Two feet, one above and one below, fix the left end of a switch of up to 3.2 kg to a cabinet's steel mounting plate, each with one M5 screw. They also earth the switch's steel case.

Measure y along the foot from the middle of the case, and z from the mounting plate. The back of the case is at z = 2.5 and its end wall at y = 51. On the foot's centreline the case has M3 threads at y = 33 and 44. Nothing may stand out towards the plate, and a driver must reach the M5 screw from the front, past the end wall.

The switch's weight acts about 60 mm off the plate. If the upper foot held it alone, it would be pulled forward with 31 N × 60 / 118 = 16 N. Welded contacts and a forced handle add 18 N m / 0.182 m / 2 = 50 N along y. Yearly quantity: 40,000.

The gap between case and mounting plate sets the thickness at 2.5 mm. A flat strip of DC01 fills it, so stamping needs no bend. Zinc plating stops rust and keeps the earth path conducting.

The two M3 holes are countersunk from the side of the mounting plate. The sinks are 1.7 mm deep, so the heads lie flush and 0.8 mm of straight hole is left under them.

The strip is 12 mm wide and ends in an open fork, 5.5 mm wide, for the M5 screw. The screw sits at y = 59, 8 mm beyond the end wall, which leaves room for its head and the driver.

The forward pull bends the foot most at the outer M3 hole, 15 mm from the screw. Counting only the 5.2 mm of metal beside the countersink, the stress is 16 × 15 / (5.2 × 2.5² / 6) = 44 MPa, well within what mild steel stands. The 50 N along the foot is held by the screw's grip.

The part in FreeCAD (millimetres):

```python
"""Foot."""

import FreeCAD as App
import Part
from FreeCAD import Vector

FOOT_T = 2.5
FOOT_W = 12
FOOT_END = 63.5
FORK_Y = 59
FORK_W = 5.5
FOOT_SCREWS = (33, 44)


def mirrored(*corners):
    """The corners of a right half, followed by those of the left."""
    return [*corners, *[(-c[0], *c[1:]) for c in reversed(corners)]]


# Corners (x, y, radius)
corners = mirrored(
    (FOOT_W / 2, FOOT_SCREWS[0] - FOOT_W / 2, 2),
    (FOOT_W / 2, FOOT_END, 1.2),
    (FORK_W / 2, FOOT_END, 1.2),
    (FORK_W / 2, FORK_Y - FORK_W / 2, 2.7),
)
points = [Vector(x, y, 0) for x, y, r in corners]
foot = Part.Face(Part.makePolygon(points + points[:1])).extrude(Vector(0, 0, FOOT_T))

# Round the upright edges, one radius at a time
for radius in (2, 1.2, 2.7):
    middles = [Vector(x, y, FOOT_T / 2) for x, y, r in corners if r == radius]
    edges = [e for e in foot.Edges if any(e.CenterOfMass.distanceToPoint(m) < 1e-4 for m in middles)]
    foot = foot.makeFillet(radius, edges)

# Screw holes, countersunk 90 degrees from below
for y in FOOT_SCREWS:
    foot = foot.cut(Part.makeCylinder(1.7, FOOT_T, Vector(0, y, 0)))
    foot = foot.cut(Part.makeCone(3.4, 1.7, 3.4 - 1.7, Vector(0, y, 0)))

result = foot
Part.show(result)
```
